The two lower walls of an excavator quick coupler are open at the rear, so that its moving parts can slide in. Afterwards this piece closes the gap and holds the walls 146 mm apart, inner face to inner face. It must come out again for service, and it also sets that distance while the body is being welded. Each wall is 12 mm thick and has a 21 mm hole, reached from outside; both holes lie on one axis. Moving parts and weld beads leave a space 44 mm in diameter round that axis. 600 are needed a year, and the place is muddy.

A plain round bar bolted from both ends comes out again once its two bolts are drawn. I saw and turn it from S355 bar, 42 mm in diameter, which leaves 1 mm all round in the space. Its length is exactly 146 mm with square ends, because the walls are pulled against it for welding.

The 21 mm wall holes suit M20 bolts. Each end is tapped 30 mm deep over a 17.5 mm core hole 36 mm deep. A 40 mm bolt through a 3 mm washer and the 12 mm wall engages 25 mm, or 1.25 diameters, and doesn't reach the end of the thread.

The end face bears on the wall over a ring from 21 to 42 mm, about 1,040 mm². A usual M20 preload of 125 kN gives 120 MPa there, well within S355. The piece is painted, as it sits in mud.

CAD program (FreeCAD, mm):

```python
"""Spacer."""

import math

import FreeCAD as App
import Part
from FreeCAD import Vector

PLATE = 12
GUIDE_X = 61
CHEEK_X = GUIDE_X + PLATE
SPACER_D = 42
SPACER_BOLT = 20
SPACER_TAPPED, SPACER_CORE, SPACER_DRILLED = 30, 17.5, 36

tip = SPACER_DRILLED + SPACER_CORE / 2 / math.tan(math.radians(140 / 2))

# Tapped hole with its core drilled deeper, in the upper end
tapped = Part.makeCylinder(SPACER_BOLT / 2, SPACER_TAPPED, Vector(0, 0, CHEEK_X - SPACER_TAPPED))
core = Part.makeCylinder(SPACER_CORE / 2, SPACER_DRILLED, Vector(0, 0, CHEEK_X - SPACER_DRILLED))
point = Part.makeCone(0, SPACER_CORE / 2, tip - SPACER_DRILLED, Vector(0, 0, CHEEK_X - tip))
hole = tapped.multiFuse([core, point])

upper = Part.makeCylinder(SPACER_D / 2, CHEEK_X).cut(hole)
spacer = upper.fuse(upper.mirror(Vector(0, 0, 0), Vector(0, 0, 1)))

result = spacer
Part.show(result)
```
